- Seats the rear end of a sealed ABS instrument box on a frame tube and stops it sliding fore and aft. Two are used per vehicle, 27 mm either side of the middle.
- Datum: the axis of the tube, which has an outside diameter of 20 mm and runs across the box. The flat underside of the box is 14 mm from that axis.
- The box may not be drilled.
- A releasable cable tie, 3.6 x 1.2 mm, goes round the tube and must hold the box down through this part.
- When the vehicle hangs by its tail, the box pushes along its own length with about 2 N on each.
- Pool and sea water.
- 32 a year.

The box may not be drilled, so this piece is cemented on. ABS bonds to the ABS box with solvent cement. It is printed solid, with the cemented face on the bed so that face comes out flat.

The block is 22 x 14 mm and 10 mm high. Its underside is a 20.4 mm round seat, shifted so that the play lies at the sides and the crown touches the tube. The box therefore sits at its exact height. The lips reach down 6 mm past the top of the tube, and these stop the box fore and aft.

A tunnel 4.6 mm wide and 1.8 mm deep runs across the top, between block and box, for the tie. Its ends are rounded by 4 mm so the tie bends gently. The material left over the tube is 2.2 mm thick. Two strips of 4.7 x 22 mm remain for cement, which is about 0.01 MPa under 2 N.

CAD program (build123d, mm):

```python
"""Box cleat. Cemented under the box. Its seat on the rear tube stops the box fore and aft, and a tie through its tunnel holds it down"""

from build123d import *

PIPE_D = 20
PRINT_PLAY = 0.4
TIE_W = 3.6
TIE_T = 1.2
CLEAT_L = 22
CLEAT_W = 14
CLEAT_LIP = 4
CLEAT_TOP = 14
TUNNEL_W, TUNNEL_H, TUNNEL_R = TIE_W + 1, TIE_T + 0.6, 4
UP = (Align.CENTER, Align.CENTER, Align.MIN)

with BuildPart() as cleat:
    with Locations((0, 0, CLEAT_LIP)):
        Box(CLEAT_L, CLEAT_W, CLEAT_TOP - CLEAT_LIP, align=UP)
    with BuildSketch(Plane.XZ):
        Rectangle(2 * CLEAT_L, 4 * CLEAT_TOP)
        RectangleRounded(CLEAT_L, 2 * (CLEAT_TOP - TUNNEL_H), TUNNEL_R, mode=Mode.SUBTRACT)
    extrude(amount=TUNNEL_W / 2, both=True, mode=Mode.SUBTRACT)
    with Locations((0, 0, -PRINT_PLAY / 2)):
        Cylinder((PIPE_D + PRINT_PLAY) / 2, CLEAT_W, rotation=(90, 0, 0), mode=Mode.SUBTRACT)

result = cleat.part
```
